A hardness tester's lever presses down on a push rod through a contact screw, and must also lift the rod again after the test. This cap closes over the screw's foot, so that the raised rod hangs from it with 0.1 mm between the rod's top and the foot.

Heights are from the rod's top. The rod ends in an M8 x 0.5 thread 4 mm long, above a 10 mm collar. The screw's foot is 6 mm in diameter and 2 thick; above it come a 4 mm neck and an M4 thread, over which the cap is slipped before the screw is fitted. The lever's underside is 8 mm up, and the lever tilts by up to 1.34°.

The cap lifts only about 0.1 N, but its own weight is part of the smallest test force, 10 gf. Production is 400 a year.

The 0.1 mm of play is what matters, so the cap has to repeat one length: from the rim that seats on the rod's collar to the roof that catches the foot. It is 4 + 0.1 + 2 = 6.1 mm, and both faces are turned in one chucking.

The roof is a lip 1 mm thick with a 4.6 mm hole. The M4 thread passes through it, the neck has 0.3 mm all round for the lever's tilt, and the foot still catches on 0.7 mm of lip at each side. Above the thread the bore is 7.5 mm, which leaves 0.75 mm round the foot.

Outside, the cap is 10 mm across like the collar, and 7.1 high. Its top stands 3.1 mm above the rod, well under the lever. In 7075 it weighs 0.7 g. Steel would make that 1.9 g, and the extra 1.2 g is a large share of a 10 gf test.

The part in build123d (millimetres):

```python
"""Rod cap."""

from build123d import *

ROD_HEAD = (8, 4)
ROD_CAP_D = 10
ROD_CAP_LIP = (4.6, 1)
CONTACT_PLAY = 0.1
CONTACT_FOOT = (6, 2)
FINE_PITCH = 0.5


def outline(corners, plane=Plane.XY):
    """A sketch through corners (u, v) or (u, v, radius); a negative radius is a chamfer."""
    with BuildSketch(plane) as sketch:
        Polygon(*[c[:2] for c in corners], align=None)
        for u, v, radius in [c for c in corners if len(c) > 2]:
            corner = sketch.vertices().sort_by_distance((u, v, 0))[0]
            fillet(corner, radius) if radius > 0 else chamfer(corner, -radius)
    return sketch.sketch


def turned(*profile, mode=Mode.ADD):
    """Revolves a closed profile of (diameter, z) or (diameter, z, radius) about z."""
    revolve(outline([(d / 2, *rest) for d, *rest in profile], Plane.XZ), Axis.Z, mode=mode)


(head, long), (hole, lip), roof = ROD_HEAD, ROD_CAP_LIP, CONTACT_PLAY + CONTACT_FOOT[1]
with BuildPart() as cap:
    turned((head, -long), (ROD_CAP_D, -long), (ROD_CAP_D, roof + lip, -0.3), (hole, roof + lip), (hole, roof), (head - FINE_PITCH, roof), (head - FINE_PITCH, roof - 1.5 * FINE_PITCH),
           (head, roof - 1.5 * FINE_PITCH))

result = cap.part
```
